Between the plain-faced, 76 mm square plates of a laser head's column, a spacer holds the faces 14.5 mm apart and seals the beam's room to IP65 against 0.3 bar inside. Measured from the beam's axis, M4 screws pass through at (±24, ±24) and 3 mm dowels, fixed in the plates, at (±32, 24); inside, a 41 mm ring travels up and down, as much as 3 mm off centre in x and y together. The front (−y) should offer two M5 threads for accessories at x = ±32, at mid-height, closed when unused by push-in caps with a 6 mm stem 5 mm long; seals are of 1.5 mm cord and the yearly number is 300.

Since the plates are plain, the spacer carries the seals of both joints. Each face has a groove of 52 mm bore, 2 mm wide and 1.2 mm deep, which squeezes the cord by a fifth. The screw holes lie 3.7 mm outside it, so they cannot leak into the beam's room.

The bore is 50 mm. The ring reaches 20.5 + 3√2 = 24.7 mm from the axis, so it just clears.

The dowel holes are 0.03 mm over size, and the spacer slips over dowels that stay in the plates. Both lie towards the back, away from the accessory threads in front.

Those threads are blind, so they open no way into the room. Each begins with a 6 mm counterbore 5.5 mm deep, in which the cap's stem grips.

The piece is milled from 6061 from three sides, the two grooved faces and the front with its threads, and anodised.

The part in OpenSCAD (millimetres):

```openscad
// Spacer.

$fn = 96;
eps = 0.01;

APERTURE = 50;
SIDE = 76;  // depth as the width
HALF = SIDE / 2;
CORNER = 1.5;
EDGE = 0.5;
DOWEL_PLAY = 0.03;
GROOVE_W = 2;
GROOVE_DEPTH = 1.2;
MODULE_SEAL = 52;  // bore of the O-ring between two modules
CLEARANCE = 4.5;  // M4
POINT_ANGLE = 140;  // of the drills
SPACER_T = 14.5;
CAP_X = 32;
// the caps keep powder out of M5 threads for accessories
CAP_STEM = 6;
CAP_SINK = 5.5;
THREAD = 5;
THREAD_DEPTH = 13.2;
DRILL = 4.2;
DRILL_DEPTH = 14.8;
DOWEL = 3 + DOWEL_PLAY;

function four(a, b) = [[a, b], [-a, b], [-a, -b], [a, -b]];
function pair(a, b) = [[-a, b], [a, b]];

SPACER_BOLTS = four(24, 24);
SPACER_DOWELS = pair(32, 24);

function point_length(d) = d / 2 / tan(POINT_ANGLE / 2);

// A plate on z = 0 with chamfered edges and round corners.
module slab(width, depth, thick, corner = CORNER, edge = EDGE) {
    hull()
        for (p = four(width / 2 - corner, depth / 2 - corner))
            translate(p) {
                cylinder(r = corner - edge, h = thick);
                translate([0, 0, edge])
                    cylinder(r = corner, h = thick - 2 * edge);
            }
}

module through_hole(d) {
    translate([0, 0, -eps])
        cylinder(d = d, h = SPACER_T + 2 * eps);
}

module seal_groove(seal, depth = GROOVE_DEPTH, width = GROOVE_W) {
    linear_extrude(depth + eps)
        difference() {
            circle(r = seal / 2 + width, $fn = 192);
            circle(d = seal, $fn = 192);
        }
}

// Reamed over size, with a lead-in at the top: it slips over its dowel.
module dowel_hole() {
    through_hole(DOWEL);
    translate([0, 0, SPACER_T - 0.4])
        cylinder(r1 = DOWEL / 2 - 0.1, r2 = DOWEL / 2 + 0.3 + eps, h = 0.4 + eps);
}

// Drilling and point, thread at its major diameter, counterbore; z points out of the hole.
module capped_thread() {
    rotate_extrude()
        polygon([
            [0, eps],
            [0, -DRILL_DEPTH - point_length(DRILL)],
            [DRILL / 2, -DRILL_DEPTH],
            [DRILL / 2, -THREAD_DEPTH],
            [THREAD / 2, -THREAD_DEPTH],
            [THREAD / 2, -CAP_SINK],
            [CAP_STEM / 2, -CAP_SINK],
            [CAP_STEM / 2, eps]
        ]);
}

difference() {
    slab(SIDE, SIDE, SPACER_T);

    through_hole(APERTURE, $fn = 192);

    for (z = [SPACER_T - GROOVE_DEPTH, -eps])
        translate([0, 0, z])
            seal_groove(MODULE_SEAL);

    // screws
    for (p = SPACER_BOLTS)
        translate(p)
            through_hole(CLEARANCE);

    // dowels
    for (p = SPACER_DOWELS)
        translate(p)
            dowel_hole();

    // capped threads
    for (p = pair(CAP_X, SPACER_T / 2))
        translate([p[0], -HALF, p[1]])
            rotate([90, 0, 0])
                capped_thread();
}
```
